Design the shell of an upright exhaust silencer for a small two-stroke. Flat lids will close both ends.

Datum: the exhaust port's axis, which is level and crosses the shell's axis.
- The cylinder's flat exhaust face is 39 mm from the shell's axis. A 4.8 mm flange and a thin gasket lie on it.
- A 25 mm inlet stub enters on the port's axis.
- Two screws, 23 mm above and below the port, fix the flange behind the shell. They are reached through 12 mm tubes that cross the shell.
- A 25 mm outlet leaves on the far side, 71 mm above the port.
- An inner partition sits 54 mm above the port.

Gas reaches 0.3 bar. It is hot, and the engine shakes it. Keep it light, since it hangs on the cylinder. We build 180 a year.

A round shell carries pressure best: 0.03 MPa × 31 / 0.8 is about 1 MPa, so thin wall is enough. I take 63 × 0.8 mm tube in 304 stainless, which stands the heat and welds to stub, lids and crossing tubes. With a 31.5 mm radius it clears the flange by about 2 mm.

It is sawn to 138.2 mm. The port's axis lies 41.1 mm above the lower end, which leaves 12 mm of wall under the lower crossing tube. The upper end stands 13.5 mm above the outlet hole.

The holes are drilled square to the axis. The 25.2 mm inlet hole pierces only the near wall, and the 25.2 mm outlet hole only the far wall. The two 12.1 mm holes go through both, so the crossing tubes stay the shell as well as letting a key through. About 4.3 mm of wall is left between them and the inlet, enough to weld each one round.

The inlet and outlet holes are 0.2 mm wider than their tubes, since a 25.0 mm hole leaves a 25 mm tube no play to be pushed in.

The part in CadQuery (millimetres):

```python
"""Low silencer can. z = 0 is its lower end, the port's axis lies at z = 41.1, and the cylinder is at -y.

CAN_FROM, CAN_TO and OUTLET_Z are heights from the engine's middle, which is 11 above the port's axis.
"""

import cadquery as cq

G20 = 0.91
SLIP = 0.2  # play of a piece that is pushed home and then welded
BANK = 11  # each cylinder above or below the middle
EXHAUST_BOLT = 23
CAN_D = 63
CAN_WALL = 0.8
CAN_FROM = -53
CAN_TO = 87
OUTLET_D, OUTLET_Z = 25, 60
STUB_D = 25
CROSS_TUBE_D = 12
CAN_FOOT = CAN_FROM + G20


def can_holes(side):
    """Diameter, height and the wall that it pierces; the cylinder is at -y."""
    port = side * BANK - CAN_FOOT
    return [
        (STUB_D + SLIP, port, -1),
        (OUTLET_D + SLIP, OUTLET_Z - CAN_FOOT, 1),
        *[(CROSS_TUBE_D + SLIP / 2, port + z, wall) for z in (-EXHAUST_BOLT, EXHAUST_BOLT) for wall in (-1, 1)],
    ]


side = -1

can = (
    cq.Workplane("XY")
    .circle(CAN_D / 2)
    .circle(CAN_D / 2 - CAN_WALL)
    .extrude(CAN_TO - CAN_FROM - 2 * G20)
)
for d, z, wall in can_holes(side):
    can = can.cut(cq.Workplane("XZ").center(0, z).circle(d / 2).extrude(-wall * CAN_D))

result = can
```
